The door of a wafer dryer, a polypropylene plate 20 mm thick that weighs 5.5 kg with its window, stands and turns by 140° on a steel hinge pin, for which this part is the bearing in the door. The pin is 7.9 mm across, crosses a gap of 3.5 mm below the door and reaches 20 mm up into it, 10 mm from its front, rear and side faces; its tip, chamfered by 0.6 mm, carries the door's weight, and the door is solid for 100 mm above its lower edge. When somebody pushes the open door with 150 N at 402 mm from the hinge, a stay with an arm of 47 mm answers with 150 × 402 / 47 = 1,280 N, and the pin sees about 1,400 N sideways; 200 a year, without lubrication.

Set straight into the door, the 8 mm pin would press the polypropylene with 1,400 / (8 × 20) × (4 + 6 × 3.5 / 20) = 44 N/mm² at the mouth, beyond its yield. A bush 12 mm across and 60 mm long spreads the load: 1,400 / (12 × 60) × (4 + 6 × 3.5 / 60) = 8.5 N/mm². At 12 mm it still leaves 4 mm of door on each side.

The steel pin turns in it dry, so I turn it from phosphor bronze, which also bears the 44 N/mm² inside.

The 8 mm bore is 20 mm deep and ends in a step, on which the pin's tip carries the door: 5.5 × 9.81 / (π/4 × (6.7² − 4²)) = 2.4 N/mm². A 4 mm hole runs on through the rest, so that air can escape when the bush is pressed into its blind hole. The outside is 0.08 mm over 12 mm for that press fit, with a 0.3 mm chamfer at the inner end.

The part in FreeCAD (millimetres):

```python
"""Door bush. z = 0 at its mouth, which faces up here and down in the door."""

import FreeCAD as App
import Part
from FreeCAD import Vector

PIN = 8
PIN_PRESS = 0.08
PIN_TIP = 0.6
LOWER_PIN_L = 20
HINGE_BUSH = 12
DOOR_BUSH_L = 60
BUSH_VENT = 4


def boss(d, z0, z1):
    return Part.makeCylinder(d / 2, abs(z1 - z0), Vector(0, 0, min(z0, z1)))


length = DOOR_BUSH_L
pin_depth = LOWER_PIN_L

p = boss(HINGE_BUSH + PIN_PRESS, -length, 0)
bottom_edges = [e for e in p.Edges if abs(e.CenterOfMass.z + length) < 0.01]
p = p.makeChamfer(PIN_TIP / 2, bottom_edges)
p = p.cut(boss(BUSH_VENT, -length, 0))
p = p.cut(boss(PIN, -pin_depth, 0))

result = p
Part.show(result)
```
